Three spreaders keep the sides of a titanium lander frame 760 mm apart. Each butts against a flat 6 mm plate at both ends, and those joints close the ends completely. The most heavily loaded one carries an instrument on two hangers, 148 mm in from the ends; the hangers have 28.4 mm bores, slide on from one end, and bring 270 N each in a crane snatch. The frame goes down to 6,000 m, where the sea presses with 61.3 MPa, and should come back without carrying water. Yearly need: 24.

Bending hardly matters here. A 28 × 3 mm tube has a section modulus of 1,334 mm³, so 270 N × 148 mm gives 30 MPa. Depth is the real problem. Closed at both ends, the tube would see √3 × 61.3 × 14² / (14² − 11²) = 277 MPa, just past the 275 MPa yield of titanium grade 2.

So it floods instead. A 6 mm hole goes through both walls 30 mm from each end; water enters and air leaves on the way down, and it drains on deck. The tube lies level, so it must be welded in with the holes pointing up and down; turned sideways, they would leave a third of the bore full of water. Bending is light enough for the holes to do no harm. Titanium matches the plates for welding. The piece is stock tube sawn square to 760 mm and drilled, with no coping, because both neighbours are flat.

The part in build123d (millimetres):

```python
"""Cross tube."""

from build123d import *

TUBE_D = 28
TUBE_WALL = 3
VENT_D, VENT_AT = 6, 30  # tubes that are welded shut flood and drain through their own walls, this far from each end
INSIDE_Y = 380
RAIL_BORE = TUBE_D - 2 * TUBE_WALL
UP = (Align.CENTER, Align.CENTER, Align.MIN)


def boss(d, z0, z1, mode=Mode.ADD):
    with Locations((0, 0, z0)):
        Cylinder(d / 2, z1 - z0, align=UP, mode=mode)


def bore(d, z0, z1):
    boss(d, z0, z1, Mode.SUBTRACT)


def cross_hole(d, at, along):
    with Locations(Plane(at, z_dir=along)):
        Cylinder(d / 2, 400, mode=Mode.SUBTRACT)


with BuildPart() as piece:
    boss(TUBE_D, 0, 2 * INSIDE_Y)
    bore(RAIL_BORE, 0, 2 * INSIDE_Y)
    for z in (VENT_AT, 2 * INSIDE_Y - VENT_AT):
        cross_hole(VENT_D, (0, 0, z), (0, 1, 0))

result = piece.part
```
